In the smaller joints of a space arm, a thin steel cup drives the output hub. One piece should clamp the cup, centre the parts stacked on it, and turn the joint's sensor rod. Heights are from the hub's outer face, in mm, outward positive.

- Cup boss: 23 across, 11 bore, from -8.5 to -5.5, with six holes for M4 on a 17 circle.
- Hub: 11 bore, from -5.5 to 0, with M4 threads on the same circle. A 3 mm dowel for the next link stands in its face, up to 3.5; it is 15 from the axis, midway between two of these threads.
- Next link: an 11 bore in a 5.5 plate that lies on the hub.
- Sensor rod: 3 mm, coming from inside the cup to 4.2, with a flat 1 mm from its axis over its last 3.5. It must be clocked and removable.
- Inside the cup there is room 33 across, down to -13 before the screw heads.
- Torque through the screws: 36 N m.
- Four are needed a year.

An M4 head on the 17 mm circle reaches 24 mm across, past the cup's 23 mm boss. A ring 24.5 mm across and 2 mm thick therefore goes under the heads and spreads their force over the whole boss. It has six 4.5 mm clearance holes.

A 10.98 mm stem rises from the ring through cup, hub and next link, so one diameter centres all three. It ends 5 mm above the hub's face, inside the link's 5.5 mm plate.

The sensor rod enters a 3.1 mm bore and stops on its closed end, 0.8 mm thick, which also keeps dust out. The bore is finished with a flat-ended cutter, since a common drill's point is 0.9 mm long and would come through. An M2 set screw from the side bears on the rod's flat. It fixes the angle, and lets the rod go again once the next link is off.

All of this except the drilled holes is turned in 303 stainless, which bears the screw heads better than aluminium would.

The part in build123d (millimetres):

```python
"""Cup clamp. The hub's outer face lies at z = 45, and outward is +z."""

from functools import cache
from math import cos, hypot, radians, sin
from build123d import *

CLEAR = {2: 2.4, 2.5: 2.9, 3: 3.4, 4: 4.5, 5: 5.5}
LEAD_IN = 0.4
EDGE = 0.2
PILOT_PLAY = 0.04
TEETH = 28
WAVE_RATIO = 100
SPLINE_Z = 15
CUP_BOSS_HEIGHT = 3
BARREL_WEB = 2.5
RELIEF = 1.1
SEAL_WIDTH, SQUEEZE = 2, 0.3
CUP_GAP = 0.8
PILOT_HEIGHT = 5


class Size:
    """An actuator round one size of strain wave cup set, with the heights and diameters that follow."""

    def __init__(self, **sizes):
        vars(self).update(sizes)
        bore, outside, width = self.bearing
        self.spline_top, self.cup_end = SPLINE_Z + self.spline_width, SPLINE_Z + self.cup_length
        self.web_top = self.spline_top + BARREL_WEB
        self.lower_bearing = self.web_top + self.spacer
        self.upper_bearing = self.lower_bearing + width + self.spacer
        self.nut_z = self.upper_bearing + width
        self.barrel_top = self.nut_z + self.nut
        self.output_z = self.barrel_top + 1
        self.inner_land, self.outer_land, self.retainer_thread = bore + 3, outside - 3.4, outside + 1
        self.seal, self.seal_z = (bore + 4, bore + 8), self.barrel_top - SEAL_WIDTH - SQUEEZE
        self.relief = (self.nut_z - 0.9, self.nut_z - 0.9 + RELIEF)
        self.hub_floor, self.clamp_z = self.cup_end + CUP_GAP, self.cup_end - CUP_BOSS_HEIGHT - self.clamp_ring
        self.rod_top = self.output_z + PILOT_HEIGHT - 0.8
        self.ratio = self.gearhead * TEETH * WAVE_RATIO


LIGHT = Size(prefix="", spline_d=50, spline_width=6, spline_screws=(44, 6, 30), wave_pd=35.56, wave_hub=14.6, wave_room=37, cup_length=24.5, cup_boss=23, cup_bore=11, cup_pcd=17, cup_screw=4,
             cup_room=(38, 17.1), clamp_ring=2, bearing=(40, 52, 7), balls=40, spacer=1.5, nut=3.5, barrel_d=56, rim_z=4, output_pcd=30, output_screws=6, gearhead=3.8, rated=10, peak=36)
ROD_FLAT_LENGTH = 3.5
ROD_HOLE = 3.1
DOWN = (Align.CENTER, Align.CENTER, Align.MAX)


def chamfered(corners):
    """Points of a closed outline; a third number at a corner is its chamfer."""
    points = []
    for before, (u, v, *cut), after in zip(corners[-1:] + corners[:-1], corners, corners[1:] + corners[:1]):
        for p in (before, after) if cut else ():
            share = cut[0] / hypot(p[0] - u, p[1] - v)
            points.append((u + (p[0] - u) * share, v + (p[1] - v) * share))
        points += [] if cut else [(u, v)]
    return points


def half_section(corners):
    """The sketch of a turned piece, from (diameter, z[, chamfer])."""
    with BuildSketch(Plane.XZ) as sketch:
        with BuildLine():
            Polyline(chamfered([(d / 2, *rest) for d, *rest in corners]), close=True)
        make_face()
    return sketch.sketch


def polar(r, angle):
    return r * cos(radians(angle)), r * sin(radians(angle))


def circle_of(pcd, count, start=0):
    return [polar(pcd / 2, start + k * 360 / count) for k in range(count)]


def frame(origin, x, z):
    return Plane(origin, x, z).location


@cache
def bored(d, depth, lead_in=0):
    """The room of a plain hole that goes down from z = 0."""
    with BuildPart() as room:
        Cylinder(d / 2, depth, align=DOWN)
        if lead_in:
            Cone(d / 2, d / 2 + lead_in, lead_in, align=DOWN)
    return room.part


def cup_holes(size):
    return circle_of(size.cup_pcd, 6, 30)


def cup_clamp_section(size):
    """Its stem centres the cup, the hub and the next link; the sensor rod goes in to the end of its bore."""
    stem, ring, low, end = size.cup_bore - PILOT_PLAY / 2, size.cup_boss + 1.5, size.clamp_z, size.output_z + PILOT_HEIGHT
    return [(ROD_HOLE, low, LEAD_IN), (ring, low, EDGE), (ring, low + size.clamp_ring, LEAD_IN), (stem, low + size.clamp_ring), (stem, end, LEAD_IN), (0, end), (0, size.rod_top), (ROD_HOLE, size.rod_top)]


def rod_screw_way(size):
    """A set screw on the rod's flat clocks it; the clamp is fitted with this screw away from the dowel."""
    return frame((size.cup_bore / 2, 0, size.rod_top - ROD_FLAT_LENGTH / 2), (0, 0, 1), (1, 0, 0))


size = LIGHT

with BuildPart() as clamp:
    revolve(half_section(cup_clamp_section(size)), Axis.Z)
    with Locations([(*p, size.clamp_z + size.clamp_ring) for p in cup_holes(size)]):
        add(bored(CLEAR[size.cup_screw], size.clamp_ring), mode=Mode.SUBTRACT)
    with Locations(rod_screw_way(size)):
        add(bored(2, size.cup_bore / 2), mode=Mode.SUBTRACT)

result = clamp.part
```
